The corners of a robot's pedestal need bracing between the upright wall and the foot plate, and the riggers need somewhere to hook on.

- Datum: the inner corner where the wall's outer face meets the foot plate's top. The plate runs 198 mm out from the wall; the wall is 1,147 mm high and only 6 mm thick.
- Two braces stand on each corner, 400 mm apart. Levelling bolts and an anchor stud lie between them, 126 mm out from the wall.
- Each brace takes up to 12 kN from those bolts.
- Lifting: the pedestal weighs up to 1.2 t and may hang from any two braces, 6 kN each.
- Outdoors-like wet conditions, with stone slurry.
- 320 a year, eight to a pedestal.

12 kN at 126 mm is 1.5 kNm. A low brace would push that into the 6 mm wall as a large force near the foot. A tall triangle spreads it: over 845 mm of height the wall sees a couple of only about 2.7 kN. So the brace is tall and narrow, laser cut from 20 mm S235 plate and welded along both edges.

It reaches 192 mm out, which leaves 6 mm of foot plate for the weld round its toe. The toe and the top end are cut blunt, 12 mm wide, because a sharp tip would burn away in welding.

The brace has no lifting hole, so that nobody hooks on there. With a deck of about 370 kg on top, the pedestal's centre of mass lies about 0.7 m above the foot plate. A 50 mm hole low in the widest part, 77 mm up, would be some 0.6 m below that, and hung from two braces the pedestal would roll over. Up at 0.7 m the brace is only 43 mm wide, too narrow for the hole. So this brace doesn't meet the wish to hang the pedestal from any two of them.

The pedestal is lifted instead by four M24 lifting eyes, about 0.5 m above its centre of mass. They are screwed into the deck's threads for the robot's foot bolts, before the robot is set down and with all the deck's own screws tight. If only two eyes carry, each takes 6 kN straight up, or 8.5 kN along a sling at 45 degrees; an M24 eye is good for 12 kN at that angle.

The model, in CadQuery:

```python
"""Pedestal gusset, drawn lying flat. The origin is the corner of wall and foot plate; x runs out from the wall and y up it."""

import math
import cadquery as cq

PLATE = 20  # thickness
FOOT_ACROSS = 1460
PEDESTAL_ACROSS = 1180
GUSSET_HIGH = 845

out = (FOOT_ACROSS - PEDESTAL_ACROSS) / math.sqrt(2) - 6
high = GUSSET_HIGH
thick = PLATE

# No lifting hole: the pedestal is lifted by its deck
result = (
    cq.Workplane("XY")
    .polyline([(0, 0), (out, 0), (out, 12), (12, high), (0, high)])
    .close()
    .extrude(thick)
)
```
